The encoder board of a small servo motor must be held at a set height over a spinning glass disc, centred on the shaft.

Datum is the machined seat in the housing, outward positive. The seat has a 12 mm H8 hole, 2.1 mm deep, and M2 threads at radius 11.3 mm, 120° and 310°. The room around is 32 mm across, with bosses in to radius 13.1 mm at 0°, 135° and 225°. Through the middle turns a hub: 9 mm across up to 2.5 mm, then 13 mm. The disc, 22 mm across, spins between 3.5 and 4.5 mm.

The board's underside belongs at 6.9 mm. It is 1 mm thick, with 2.2 mm holes at radius 13.4 mm, 90° and 270°, and 1.3 mm holes at radius 12.6 mm, 28° and 332°. Its reading chip sits on the 0° side and tolerates 0.5 mm of error. The board runs near 110 °C. Plan for 20,000 a year.

At 110 °C the board's height must hold, so the part is moulded in PPS-GF40, which stays stiff and creeps little.

A 1.5 mm plate sits on the housing's seat, with an 11.97 mm spigot in the 12 mm hole to centre it. Its bore is 10 mm, so the 9 mm hub turns 0.5 mm clear. Two M2 screws hold the plate; their 1.6 mm heads end 0.4 mm below the disc.

All supports stand outside the disc. Two 4 mm posts at radius 13.4 mm pass it with nearly 0.4 mm to spare. They have 1.7 mm holes for thread-forming screws through the board. Three thinner rests at radius 12.6 mm steady it, two of them beside the reading chip. Those two carry 1.2 mm pegs that fit the board's 1.3 mm holes and fix its place, well within the chip's 0.5 mm.

CAD program (CadQuery, mm):

```python
"""Encoder base."""

from math import cos, radians, sin, tan
import cadquery as cq

DRAFT = 1
LEAD_IN = 0.3
M2 = (2, 0.4, 1.6, 2.2)
SPIGOT_PLAY = 0.03
FLANGE_T = 7.5
SHELL_L = 23.5
HOUSING_AT = FLANGE_T + SHELL_L
MOULD_DRAFT = 0.5
BASE_SEAT = 13.5
BASE_PILOT_D = 12
BASE_SCREW_R, BASE_ANGLES = 11.3, (120, 310)
BASE_AT = HOUSING_AT + BASE_SEAT
DISC_AT = 48
DISC_T = 1
DISC_GAP = 1.5
SENSOR_H = 0.9
BASE_D, BASE_T, BASE_BORE, BASE_SPIGOT_H = 25.4, 1.5, 10, 1.5
POST_R, POST_ANGLES, POST_D, POST_HOLE, POST_DEPTH = 13.4, (90, 270), 4, 1.7, 5.7
REST_R = 12.6
REST_ANGLES = (28, 332, 180)
REST_D = 2.2
REST_PEG_D = 1.2
BOARD_T = 1
BOARD_AT = DISC_AT + DISC_T + DISC_GAP + SENSOR_H


def polar(r, angle):
    return r * cos(radians(angle)), r * sin(radians(angle))


def circle_of(r, angles):
    return [polar(r, a) for a in angles]


def lean(height, draft=DRAFT):
    return height * tan(radians(draft))


BASE_SCREWS = circle_of(BASE_SCREW_R, BASE_ANGLES)
POSTS, RESTS = circle_of(POST_R, POST_ANGLES), circle_of(REST_R, REST_ANGLES)


height, pilot = BOARD_AT - BASE_AT, (BASE_PILOT_D - SPIGOT_PLAY) / 2

part = cq.Workplane("XY").circle(BASE_D / 2).extrude(BASE_T)
for places, r in ((POSTS, POST_D / 2 + 0.15), (RESTS, REST_D / 2 + 0.3), (BASE_SCREWS, M2[0] + 0.2)):
    part = part.union(cq.Workplane("XY").pushPoints(places).circle(r).extrude(BASE_T))

spigot = cq.Workplane("XY").circle(pilot).extrude(-BASE_SPIGOT_H).faces("<Z").edges().chamfer(LEAD_IN)
part = part.union(spigot)

# posts and rests under the board
for places, d in ((POSTS, POST_D), (RESTS, REST_D)):
    part = part.union(
        cq.Workplane("XY", origin=(0, 0, BASE_T))
        .pushPoints(places)
        .circle(d / 2 + lean(height - BASE_T, MOULD_DRAFT))
        .extrude(height - BASE_T, taper=MOULD_DRAFT)
    )

board_plane = cq.Workplane("XY", origin=(0, 0, height))
pegs = board_plane.pushPoints(RESTS[:2]).circle(REST_PEG_D / 2).extrude(BOARD_T)
post_holes = (
    cq.Workplane("XY", origin=(0, 0, height))
    .pushPoints(POSTS)
    .circle(POST_HOLE / 2)
    .extrude(-POST_DEPTH, taper=MOULD_DRAFT)
)
bore = (
    cq.Workplane("XY", origin=(0, 0, BASE_T))
    .circle(BASE_BORE / 2 + lean(BASE_SPIGOT_H + BASE_T))
    .extrude(-(BASE_SPIGOT_H + BASE_T), taper=DRAFT)
)
screw_holes = cq.Workplane("XY").pushPoints(BASE_SCREWS).circle(M2[3] / 2).extrude(BASE_T)

result = part.union(pegs).cut(post_holes).cut(bore).cut(screw_holes)
```
